Design the visible armour of a toy robot's leg. It covers a carrier 14.2 mm wide that stands from 8.1 to 53.2 mm above the foot's origin and is joined to the body's links from behind. Measured from the foot's upright axis, the carrier's flat front lies 9.2 mm outward. At 28 mm height it has a hole for a 2.3 × 6.5 mm tapping screw, driven from behind through a 1.5 mm wall, and at 40 mm a peg of 1.65 × 2.2 mm. The foot has a sole 11.2 mm across, from 0.4 mm below its origin to 2.55 mm above it, and over that a neck of 6.4 mm, with a collar 8 mm across between 4.5 and 6.1 mm, which the armour should keep from dropping out. A child may pull outward at the toe with 20 N. The colour changes from year to year, and 1.2 million are made a year.

The links come from behind, so the back stays open. That also lets the shell slide on from the front and leave its mould in one straight pull. A level floor would lie along that pull for some 9 mm without draft, so both its faces rise 0.6° toward the front, which is 0.09 mm over that length. The two faces of the top, some 2 mm long, fall at the same angle. It is ABS coloured through, with walls of 1.5 mm.

Two bosses meet the carrier's front: the lower takes the screw, and the upper drops over the peg and stops the shell from turning. A 20 N pull at the toe pries about the upper boss and loads the screw with 20 × 37.4/12 = 62 N. Over 3.2 mm of full thread that is 2.7 MPa.

In the floor, a slot 6.7 mm wide and open to the back passes the foot's neck but not its 8 mm collar, so the foot is trapped without another fastener.

The armour is in the surface and needs no paint: a shield rim raised 0.85 mm, two chevrons 0.45 mm deep, and a groove of 0.55 mm round the toe. About 0.95 mm of wall stays under the groove.

The model, in build123d:

```python
"""Leg shell. z is the height above the foot's origin, and x points outward; the foot's upright axis stands at x = 1.2, not at 0."""

import math
from bisect import bisect
from itertools import accumulate, pairwise
from build123d import *

WALL = 1.5
FINE_DRAFT = 0.6
PILOT = 1.8
BOSS = 4.4
LEG_SIDE = [(0, -9), (30, -9), (30, 70), (5, 70), (5, 54.2, 0.6), (-4.2, 54.2, 4), (-4.2, 12, 20)]  # the open back, from the side
LEG_ROWS = [(2.6, 7.1, 6, 4.1, 6.8), (5, 8.1, 6.7, 6.3, 9.2), (9.6, 9.3, 7.8, 9.5, 12), (17, 10.6, 8.9, 12.8, 15), (26, 11.4, 9.7, 14.8, 17.3),
            (37, 11.9, 10.3, 15.6, 18.3), (46, 12, 10.6, 14.5, 18.1), (51, 11.9, 10.7, 11.3, 16.6), (54, 11.3, 10.2, 7.6, 14.3),
            (56.4, 9.2, 8, 5.4, 11.4), (58, 4.6, 3.6, 4.6, 7.4)]
LEG_GROOVE_Z, LEG_GROOVE_W, LEG_GROOVE_DEPTH, LEG_NICK = 18, 1.5, 0.55, 1.8
SHIELD = [(0, 25.2), (1.7, 25.2), (6.1, 33.4), (6.1, 46.4), (0, 46.9)]  # half outline: y, z
SHIELD_RIM, SHIELD_H = 1.4, 0.85
CHEVRONS_Z, CHEVRON_HALF, CHEVRON_RISE = (4.6, 8.9), 5, 4.6
LEG_SCREW_Z, LEG_PEG_Z, CARRIER_X = 28, 40, 10.4
FOOT_X = 1.2
FOOT_NECK = 6.4
FOOT_H = 8.1


def slope(angle):
    return math.tan(math.radians(angle))


def along_x(x, y=0, z=0, way=1):
    return Plane((x, y, z), x_dir=(0, way, 0), z_dir=(way, 0, 0))


def along_y(y, x=0, z=0, way=1):
    return Plane((x, y, z), x_dir=(-way, 0, 0), z_dir=(0, way, 0))


def outline(corners):
    """A face through corners (x, y), or (x, y, radius) where a corner is rounded."""
    spots, runs = [Vector(c[:2]) for c in corners], []
    for k, corner in enumerate(corners):
        here = spots[k]
        back, on = (spots[k - 1] - here).normalized(), (spots[(k + 1) % len(spots)] - here).normalized()
        if len(corner) == 2 or not corner[2]:
            runs.append([here])
            continue
        half = math.acos(back.dot(on)) / 2
        leg = min(corner[2] / math.tan(half), 0.49 * (spots[k - 1] - here).length * (1 + (len(corners[k - 1]) == 2)),
                  0.49 * (spots[(k + 1) % len(spots)] - here).length * (1 + (len(corners[(k + 1) % len(spots)]) == 2)))
        runs.append([here + back * leg, here + (back + on).normalized() * leg * (1 - math.sin(half)) / math.cos(half), here + on * leg])
    edges = [Edge.make_three_point_arc(*run) for run in runs if len(run) == 3]
    edges += [Edge.make_line(a[-1], b[0]) for a, b in pairwise(runs + runs[:1])]
    face = Face(Wire(edges))
    return face if face.normal_at().Z > 0 else -face


def rectangle(w, h, r=0):
    return outline([(-w / 2, -h / 2, r), (w / 2, -h / 2, r), (w / 2, h / 2, r), (-w / 2, h / 2, r)])


def turned(profile, at=Plane.XY):
    """The solid of revolution about the normal of at, from corners (radius, height)."""
    face = profile if isinstance(profile, Face) else outline(profile)
    return at * Solid.revolve(Plane.XZ * face, 360, Axis.Z)


def prism(at, face, length, draft=0):
    """The face drawn out from at; a positive draft makes it narrower on the way."""
    if draft:
        return at * Solid.extrude_taper(face, (0, 0, length), draft)
    return at * Solid.extrude(face, (0, 0, length))


def peg(at, d, length, draft=FINE_DRAFT):
    if not draft:
        return Solid.make_cylinder(d / 2, length, at)
    return Solid.make_cone(d / 2, d / 2 - length * slope(draft), length, at)


def bar(at, w, h, length, draft=FINE_DRAFT, r=0):
    less = 2 * length * slope(draft)
    ends = [rectangle(w, h, r), Pos(0, 0, length) * rectangle(w - less, h - less, r and r - less / 2)]
    return at * Solid.make_loft([f.outer_wire() for f in ends], ruled=True)


def box(x0, x1, y0, y1, z0, z1):
    return Solid.make_box(x1 - x0, y1 - y0, z1 - z0, Plane((x0, y0, z0)))


def pilot(at, depth):
    """A blind hole for a tapping screw, with a lead-in."""
    return turned([(0, -0.2), (PILOT / 2 + 0.45, -0.2), (PILOT / 2 + 0.04, 0.3), (PILOT / 2 + 0.04 - depth * slope(FINE_DRAFT), depth), (0, depth)], at)


def spaced(rows, count):
    """count rows at even steps, on curves that pass through the given ones and never overshoot."""
    steps = [math.hypot(b[0] - a[0], max(abs(v - u) for u, v in zip(a[1:], b[1:]))) for a, b in pairwise(rows)]
    rates = [[(v - u) / h for u, v in zip(a, b)] for (a, b), h in zip(pairwise(rows), steps)]
    leans = [rates[0], *([2 * p * q / (p + q) if p * q > 0 else 0 for p, q in zip(a, b)] for a, b in pairwise(rates)), rates[-1]]
    run, out = [0, *accumulate(steps)], []
    for i in range(count):
        s = run[-1] * i / (count - 1)
        k = min(bisect(run, s), len(steps)) - 1
        t, h = (s - run[k]) / steps[k], steps[k]
        out.append([(1 - t) ** 2 * ((1 + 2 * t) * a + t * h * p) + t * t * ((3 - 2 * t) * b + (t - 1) * h * q)
                    for a, b, p, q in zip(rows[k], rows[k + 1], leans[k], leans[k + 1])])
    return out


def inside(rows, wall, first, last, count, ways):
    """Rows that lie wall inside the given ones, from first to last; ways says which way each size shrinks."""
    if not wall:
        return spaced(rows, count)
    fine, out = spaced(rows, 400), []
    for at in [first, *(r[0] for r in fine[::10] if first + 0.2 < r[0] < last - 0.1), last]:
        near = [(r, math.sqrt(wall * wall - (r[0] - at) ** 2)) for r in fine if abs(r[0] - at) < wall]
        out.append([at, *(way * min(way * r[i] - d for r, d in near) for i, way in enumerate(ways, 1))])
    return spaced(out, count)


def leg_body(wall=0, deeper=0):
    """The leg shell's outer body: flat sides and a rounded front. With wall, the room in it, open at the back.
    Its floor rises and its top falls toward the front, for draft."""
    rows, wires = inside(LEG_ROWS, wall, LEG_ROWS[0][0] + wall, LEG_ROWS[-1][0] - wall, 24, (1, 1, 1, 1)), []
    for z, back, edge, edge_x, front in rows:
        x = LEG_SIDE[-1][0] - 1 - wall
        edge_x = min(edge_x + wall * 0.2, front - 0.5)
        lean = slope(FINE_DRAFT) * ((z == rows[0][0]) - (z == rows[-1][0]))
        edge_z, front_z = z + lean * (edge_x - x), z + lean * (front - x)
        corners = [(edge_x, edge, edge_z), (x, back, z), (x, -back, z), (edge_x, -edge, edge_z)]
        wires.append(Wire([*Wire.make_polygon(corners, close=False).edges(), Edge.make_three_point_arc(corners[3], (front, 0, front_z), corners[0])]))
    return Pos(-deeper, 0, 0) * Solid.make_loft(wires)


def mirrored(half):
    """A whole outline from the half that starts and ends on its middle line."""
    return outline(half + [(-c[0], *c[1:]) for c in half[-2:0:-1]])


def leg_groove():
    """The groove round the toe: a vee that follows the shell's section."""
    rings = []
    for up, out in ((-LEG_GROOVE_W / 2, 0.1), (-0.3, -LEG_GROOVE_DEPTH), (0.3, -LEG_GROOVE_DEPTH), (LEG_GROOVE_W / 2, 0.1)):
        _, back, edge, edge_x, front = min(spaced(LEG_ROWS, 600), key=lambda r: abs(r[0] - LEG_GROOVE_Z - up))
        x, z = LEG_SIDE[-1][0] - 1, LEG_GROOVE_Z + up
        corners = [(edge_x + out * 0.6, edge + out, z), (x, back + out, z), (x, -back - out, z), (edge_x + out * 0.6, -edge - out, z)]
        rings.append(Wire([*Wire.make_polygon(corners, close=False).edges(), Edge.make_three_point_arc(corners[3], (front + out, 0, z), corners[0])]))
    return box(x + 0.5, 20, -13, 13, LEG_GROOVE_Z - LEG_GROOVE_W / 2, z) - Solid.make_loft(rings, ruled=True)


def leg_side():
    """What the shell keeps of its body, seen from the side."""
    return prism(along_y(25, way=-1), outline(LEG_SIDE), 50)


def leg_notches():
    """For the foot's neck, and the nick where the toe's groove runs out of each side."""
    r = FOOT_NECK / 2 + 0.15
    return [prism(Plane.XY, outline([(FOOT_X + r, -r, r), (FOOT_X + r, r, r), (-7, r + 0.2), (-7, -r - 0.2)]), FOOT_H - 3),
            bar(along_x(LEG_SIDE[-1][0] + LEG_NICK, 0, LEG_GROOVE_Z, -1), 26, LEG_GROOVE_W + 0.2, LEG_NICK + 0.5, -3)]


front = along_x(12)
with BuildSketch() as shield:
    add(mirrored(SHIELD))
    offset(amount=-SHIELD_RIM, kind=Kind.INTERSECTION, mode=Mode.SUBTRACT)
with BuildPart() as shell:
    add(leg_body())
    add(prism(front, shield.face(), 10) & leg_body(deeper=-SHIELD_H))
    chevrons = [prism(along_x(4), mirrored([(0, z), (CHEVRON_HALF, z + CHEVRON_RISE), (CHEVRON_HALF - 0.7, z + CHEVRON_RISE + 0.8), (0, z + 1.4)]), 14) for z in CHEVRONS_Z]
    add([*(c - leg_body(deeper=0.45) for c in chevrons), leg_groove()], mode=Mode.SUBTRACT)
    add(leg_body(WALL), mode=Mode.SUBTRACT)
    add(leg_side(), mode=Mode.INTERSECT)
    add(leg_notches(), mode=Mode.SUBTRACT)
    add([peg(along_x(CARRIER_X, 0, z), BOSS - 0.2, 9, -FINE_DRAFT) & leg_body(WALL / 2) for z in (LEG_SCREW_Z, LEG_PEG_Z)])
    add([pilot(along_x(CARRIER_X, 0, z), 5.8) for z in (LEG_SCREW_Z, LEG_PEG_Z)], mode=Mode.SUBTRACT)

result = shell.part
```
